Design the guide in which a rubber track's idler slides to keep the belt tight. Sizes run along the slide from the idler axle's normal place, positive to the tail.

- It stands between two frame plates, 76.2 mm apart, which have the same openings as the guide for the spring and the axle's housing.
- The slider's plastic shoes are 62.5 wide and 113 high over both, from -140 to 36. They travel from -60 to +34.
- The axle's housing, 85 in diameter, crosses both sides and travels with the slider.
- A caged spring, 90 in diameter, lies ahead of the slider and goes in from the side. Over all travel it is that wide from -477 to -151.
- A 20 mm stop pin crosses at -130, held by the frame plates.
- A nut plate for the tension screw closes the front end at -490.
- Load: 20 kN along the slide, from nut plate to frame.
- Mud and water.
- 60 a year.

A rectangular tube gives the slider four straight walls without machining. The 76.2 × 127 size with a 5.9 mm wall fits between the frame plates and measures 64.4 × 115.2 inside, which leaves the shoes about 1 mm on every side. It is S355, sawn to 526 mm and welded in. It must be ordered with its inner weld bead removed, because a bead can stand higher than the 1 mm gap and jam the shoes.

The 90 mm spring is wider than the bore, so each side has a milled window, 94 high, from -480 to -149. The spring goes in through it and stands out into it. What is left there is two channels of about 1,080 mm² together, so 20 kN gives 19 MPa.

The housing runs in a slot 90 wide that starts at -105, 2.5 mm beyond its furthest point, and is open at the tail. The pin's hole is 20.5, so that the frame plates locate the pin and not the tube.

The model, in CadQuery:

```python
"""Idler guide."""

import cadquery as cq

T19 = 19.05


def about(middle, half):
    return middle - half, middle + half


IDLER_HOUSING_D = 85
TUBE, TUBE_WALL, TUBE_R = 76.2, 5.9, 10  # the guide's rectangular tube: width, wall and outer corner radius
RECOIL_SPRING = dict(wire=18, outer=90, active_coils=8, free_length=262, fitted_length=226)
ADJUST, RECOIL, STRETCH, TAKE_UP = 40, 20, 20, 14  # the idler comes in by its screw and against the recoil spring, and goes out by its screw and by the take-up spring
SLIDER_NOSE = -185
SLIDER_PIN_Y = -130
SLIDE_RANGE = (-ADJUST - RECOIL, STRETCH + TAKE_UP)
CAGE_T = 12
CAGE_SEAT_T = 14
ROD_COLLAR = (60, 6)
RECOIL_Y = (SLIDER_NOSE - CAGE_T - RECOIL_SPRING["fitted_length"], SLIDER_NOSE - CAGE_T)
ROD_Y = RECOIL_Y[0] - CAGE_SEAT_T - ROD_COLLAR[1]
CIRCLIP_AT = 4
CIRCLIP_T = 1.75
PLUNGER_NOSE = (28, 12)
PLUNGER_POCKET = (21, 6)
PLUNGER_Y = ROD_Y + CIRCLIP_AT + CIRCLIP_T + TAKE_UP  # the face of its head that the circlip stops
PUSHER_Y = PLUNGER_Y - PLUNGER_NOSE[1] + PLUNGER_POCKET[1]
ADJUSTER_L, LOCK_NUT_H = 110, 10
GUIDE_H, GUIDE_Y, GUIDE_HOLE = 127, (PUSHER_Y - ADJUSTER_L + STRETCH + LOCK_NUT_H + T19, 36), 20.5
SPRING_WINDOW, WINDOW_R = ((-480, -149), about(0, 47)), 10
AXLE_SLOT_W = IDLER_HOUSING_D + 5
AXLE_SLOT_L = AXLE_SLOT_W - 2 * SLIDE_RANGE[0]


def square_tube(plane, width, height, wall, radius, length):
    outside = plane.rect(width, height).extrude(length).edges("|Y").fillet(radius)
    inside = (
        plane.rect(width - 2 * wall, height - 2 * wall)
        .extrude(length)
        .edges("|Y")
        .fillet(radius - wall)
    )
    return outside.cut(inside)


def slide_openings(reach):
    """The window through which the caged spring goes in, and the slot for the idler's housing."""
    (y0, y1), (z0, z1) = SPRING_WINDOW
    window = (
        cq.Workplane("YZ", origin=(0, (y0 + y1) / 2, (z0 + z1) / 2))
        .box(y1 - y0, z1 - z0, 2 * reach)
        .edges("|X")
        .fillet(WINDOW_R)
    )
    slot = cq.Workplane("YZ").slot2D(AXLE_SLOT_L, AXLE_SLOT_W).extrude(reach, both=True)
    return window, slot


def make_idler_guide():
    front = cq.Workplane("XZ", origin=(0, GUIDE_Y[1], 0))
    guide = square_tube(front, TUBE, GUIDE_H, TUBE_WALL, TUBE_R, GUIDE_Y[1] - GUIDE_Y[0])
    window, slot = slide_openings(TUBE)
    pin_hole = (
        cq.Workplane("YZ")
        .center(SLIDER_PIN_Y, 0)
        .circle(GUIDE_HOLE / 2)
        .extrude(TUBE, both=True)
    )
    return guide.cut(window).cut(slot).cut(pin_hole)


result = make_idler_guide()
```
